Wires pass through the middle of a robot's elbow joint. This part turns with the output, shields them from the spinning rotor and drives the output encoder at the rear. Lengths run from the output flange's front face.

- Output flange: recess 42.4 mm across and 3 mm deep, then a 24 mm bore. Four M3 threads on a 34 mm circle. Nothing may stand proud of the face.
- Hollow rotor shaft: 19 mm bore, from 11 to 116 mm, turning at up to 2,525 rpm.
- Encoder ring: 17 mm bore, 3 mm wide, nominally from 118.8 mm. It is set 1.2 mm either way, held by an M2 set screw, and must slide off again.
- Ball bearing: 17 mm bore, nominally from 122.3 to 126.3 mm. It stands on the sleeves of the encoder's reader. The ring is set to that reader, so the bearing shifts with it and stays 0.5 mm behind the ring.
- A wire bush, 17.08 mm across and 4 mm long, is pressed in at the front; a liner 14.12 mm across runs behind it.
- 1,500 a year.

The encoder reads whatever wobble this part has, so hub, pilot and rear seat are turned in one piece from aluminium 6061-T6 bar. A tube joined to a separate hub would add its own error.

The hub is 42 mm across and 3 mm thick, flush in its recess, with four countersunk M3 screws. A 23.98 mm pilot, 4 mm long, centres it in the flange.

The tube is 18 mm outside and 14 mm inside. That leaves 0.5 mm all round to the spinning shaft and a 2 mm wall. The front mouth opens to 17 mm for 4 mm, as a press seat for the bush.

From 117.6 mm on, the outside steps down to 16.98 mm, so that ring and bearing slide on from the rear and the tube can float in its bearing. A flat 4 mm long, cut 0.2 mm below the nominal seat, lies under the set screw through its whole adjustment. The screw's mark stays below the seat, and the ring still comes off.

CAD program (CadQuery, mm):

```python
"""Cable tube 25. The output flange's front face lies at z = -83, and z runs to the rear."""

import cadquery as cq

front = 66  # port's axis to the housing's front rim
gap = 11  # seam between two housings
recess = 6  # depth of the port's centring recess
stack_end = 1
winding = 5.5
tube_seat, bridge = 17, 4  # bore and width of the cable tube's bearing, beside the output encoder
brake_length = 12.2  # rotor seat to the rear bearing
carrier = 10  # thickness
tube_d = 18
tube_bore = 14
hub_d = 42
hub_boss = 24
hub_pcd = 34
screw = 3
RETAINED = 0.02
LEAD = 0.5  # lead-in chamfer
HUB, HUB_PILOT = 3, 4  # depth of the recess for the cable tube's hub, and length of its pilot
BUSH = 4
ENCODER_RING, ENCODER_CLEAR, ENCODER_GAP = 3, 0.5, 0.5
ENCODER_TRAVEL, TUBE_FLAT, TUBE_FLAT_WIDTH = 1.2, 0.2, 4  # the output's ring can be set so far either way; the flat takes its screw's mark
BOARD = 1.6
CLEARANCE = 3.4
EDGE = 0.3  # chamfer of the outer edges

# levels along z
face_z = -(front + gap + recess)
brake_z = stack_end + winding + 0.5
carrier_z = brake_z + brake_length
deck_z = carrier_z + carrier
shaft_end = deck_z + 1 + ENCODER_RING
reader_z = shaft_end + ENCODER_GAP
ring_z = reader_z + BOARD + ENCODER_GAP
bridge_z = ring_z + ENCODER_RING + ENCODER_CLEAR
tube_end = bridge_z + bridge

# Hub, pilot, and the seat on which encoder ring and bearing slide; all run true to one another.
pilot_r = (hub_boss - RETAINED) / 2
seat_r = (tube_seat - RETAINED) / 2
bush_r = (tube_bore + 3) / 2
hub_z, neck_z, seat_z = face_z + HUB, face_z + HUB + HUB_PILOT, ring_z - ENCODER_TRAVEL

tube_profile = [
    (bush_r + EDGE, face_z),
    (hub_d / 2 - EDGE, face_z),
    (hub_d / 2, face_z + EDGE),
    (hub_d / 2, hub_z),
    (pilot_r, hub_z),
    (pilot_r, neck_z - LEAD),
    (pilot_r - LEAD, neck_z),
    (tube_d / 2, neck_z),
    (tube_d / 2, seat_z),
    (seat_r, seat_z),
    (seat_r, tube_end - EDGE),
    (seat_r - EDGE, tube_end),
    (tube_bore / 2, tube_end),
    (tube_bore / 2, face_z + BUSH),
    (bush_r, face_z + BUSH),
    (bush_r, face_z + EDGE),
]

tube = cq.Workplane("XZ").polyline(tube_profile).close().revolve(360, (0, 0, 0), (0, 1, 0))

# Seats for ISO 10642 heads
tube = (
    tube.faces("<Z")
    .workplane(origin=(0, 0, face_z))
    .polarArray(hub_pcd / 2, 0, 360, 4)
    .cskHole(CLEARANCE, 2 * 1.12 * screw, 90)
)

tube_flat = (
    cq.Workplane("YZ", origin=(tube_seat / 2 - TUBE_FLAT, 0, ring_z + ENCODER_RING / 2))
    .rect(tube_seat, TUBE_FLAT_WIDTH)
    .extrude(1)
)

result = tube.cut(tube_flat)
```
